Each side panel of our floor-scrubbing robot has an upright opening in which the drain hose stands, and we need the pocket behind it. The panel is 4 mm ABS. Its opening is 54 mm wide and its top edge is 523 mm above the floor.

The hose is 32 mm thick. It turns up into the opening from below, at about 200 mm above the floor, and ends in a valve 38 mm across whose top is at 512. The hose's axis runs 21 mm inside the panel's inner face. A steel wall stands 51 mm inside that face, and the chassis plate's edge 47 mm inside it, between 222 and 227 mm height. That edge is the bottom of a notch 74 mm wide, centred on the opening; beside the notch the plate comes to 7 mm from the panel. Toward the robot's tail a foot of the steel wall lies on the plate. It begins 31 mm from the opening's middle and reaches out to 19 mm from the panel. A stick-on spring clip for the valve needs a flat back at 455 mm height.

The pocket must keep dirt and drips out of the robot. The only load is a hand pulling the hose from its clip. We need 240 a year.

At 240 a year a simple forming tool pays and an injection mould doesn't, so this is an ABS tray, vacuum-formed over a male tool from 3 mm sheet. ABS also bonds well to the panel.

The model shows 3 mm throughout, but the sheet thins as it stretches: 82 mm of its width has to cover 14 + 41 + 47 + 41 + 14 = 157 mm, which leaves 3 × 82 / 157 = 1.6 mm on average. That will do. If a hand pulls at the clip with 50 N and some 60 mm of the back's height shares the load, the back bends under 50 × 47 / 4 = 590 N mm. At 1.5 mm thickness that makes 26 MPa, and ABS yields at about 40.

Inside, the mouth is 54 mm wide, to match the opening, and 41 mm deep. The valve reaches 21 + 19 = 40 mm in, so it just clears the back. Outside, the pocket is at most 44 mm deep and stays 3 mm off the chassis plate's edge. Level with the end of the wall's foot its side is 28.3 mm from the middle, so it clears the foot by 31 − 28.3 = 2.7 mm. The flange clears the plate beside the notch by 7 − 3 = 4 mm.

The sides lean in by 5° so that the tray leaves its tool, and the back's edges are rounded by 5 mm inside. The width at the back is still about 47 mm, which leaves a flat for the clip.

A flange 14 mm wide runs up both sides and over the top as the bonding face. The foot is cut off open at 205 mm, because the hose comes in there.

The model, in OpenSCAD:

```openscad
// Hose trough.

$fn = 96;
eps = 0.01;

RECESS_W = 54;
RECESS_TOP = 523;
TROUGH_Z = 205;
TROUGH_DEPTH = 41;
TROUGH_RIM = 14;
TROUGH_WALL = 3;
TROUGH_DRAFT = 5;
TRIM_R = 8;  // the top corners of the pocket's mouth have a radius 4 larger
RUNOUT = 40;  // length below TROUGH_Z that is cut off square

// Half section of a drafted corner post with a rounded end.
module corner_profile(r, h, fillet_r, below) {
    steps = 24;
    zc = h - fillet_r;
    xc = r - zc * tan(TROUGH_DRAFT) - fillet_r / cos(TROUGH_DRAFT);
    polygon(concat(
        [[0, -below], [r + below * tan(TROUGH_DRAFT), -below]],
        [for (i = [0:steps])
            let (a = TROUGH_DRAFT + (90 - TROUGH_DRAFT) * i / steps)
            [xc + fillet_r * cos(a), zc + fillet_r * sin(a)]],
        [[0, h]]
    ));
}

// The hose recess, seen from behind: z runs into the robot from the panel's inner face, y up.
module trough_body(inset = 0, below = 0) {
    grow = TROUGH_WALL - inset;
    r = TRIM_R + 4 + grow;
    x = RECESS_W / 2 + grow - r;
    top = RECESS_TOP + grow - r;
    bottom = TROUGH_Z - RUNOUT + grow + r;
    hull()
        for (px = [-x, x], py = [bottom, top])
            translate([px, py, 0])
                rotate_extrude()
                    corner_profile(r, TROUGH_DEPTH + grow, 5 + grow, below);
}

module trough() {
    width = RECESS_W + 2 * TROUGH_RIM;
    difference() {
        union() {
            trough_body();
            translate([-width / 2, TROUGH_Z - RUNOUT, 0])
                cube([width, RECESS_TOP + TROUGH_RIM - TROUGH_Z + RUNOUT, TROUGH_WALL]);
        }
        trough_body(TROUGH_WALL, eps);
        translate([-width / 2 - 1, TROUGH_Z - RUNOUT - 1, -1])
            cube([width + 2, RUNOUT + 1, TROUGH_DEPTH + TROUGH_WALL + 2]);
    }
}

trough();
```
